Two upright 16 mm guide rods carry a disperser's sliding head. This part holds their upper ends, stops the head's upward travel and supports the chain wheels. Datum: the midpoint between the rods, level with their tops.

The rods stand 33 mm to each side, with M8 threads in their ends. They must be free to settle 0.4 mm sideways before tightening, because they take their spacing from the head. The head's sleeves, 31.75 mm across, slide on them and stop against this part.

Below is a steel angle on the column, level with the rod tops, 28 mm wide, with M5 threads 7 mm in front of and behind the datum. This part must come off it for assembly. The column's face is 24.8 mm behind.

On top stand two 3 mm steel side plates, 13 mm apart. Their chain pulls down with 81 N at 52 mm in front and 81 N at 55 mm behind. A push on the locked head can pull one rod down with 200 N. 400 a year.

One flat plate does all three jobs: S235, 104 x 28 x 6.35 mm, laser-cut, and powder-coated after the side plates are welded on.

The rod holes are 9 mm for M8 bolts. That gives 0.5 mm all round, so the rods can follow the head's own spacing before they are tightened. The plate runs 19 mm sideways past each rod's centre, further than the sleeve's 15.9 mm radius, and its underside is the stop.

Two 5.5 mm holes, 7 mm in front and behind, take the M5 screws into the angle. Their 8.5 mm heads fit between the side plates with 2 mm to spare on each side.

The chain's two pulls almost balance: 81 × (55 − 52) = 0.24 N m. The larger load is 200 N on one rod, 19 mm outside the angle's edge: 200 × 19 / (28 × 6.35² / 6) = 20 MPa. The 28 mm depth leaves 10.8 mm to the column.

CAD program (build123d, mm):

```python
"""Top bracket."""

from build123d import *

CLEAR = {4: 4.5, 5: 5.5, 6: 6.6, 8: 9, 10: 11}
PLATE_T = 6.35
BRACKET_W, BRACKET_D, BRACKET_SCREW_Y = 104, 28, 7
ROD_X = 33
BRACKET_SCREWS = [(0, -BRACKET_SCREW_Y), (0, BRACKET_SCREW_Y)]
ROD_HOLES = (CLEAR[8], [(-ROD_X, 0), (ROD_X, 0)])
width = BRACKET_W
depth = BRACKET_D
thickness = PLATE_T
radius = 2
holes = [ROD_HOLES, (CLEAR[5], BRACKET_SCREWS)]

with BuildPart() as body:
    with BuildSketch():
        RectangleRounded(width, depth, radius) if radius else Rectangle(width, depth)
        for d, places in holes:
            with Locations(*places):
                Circle(d / 2, mode=Mode.SUBTRACT)
    extrude(amount=thickness)

result = body.part
```
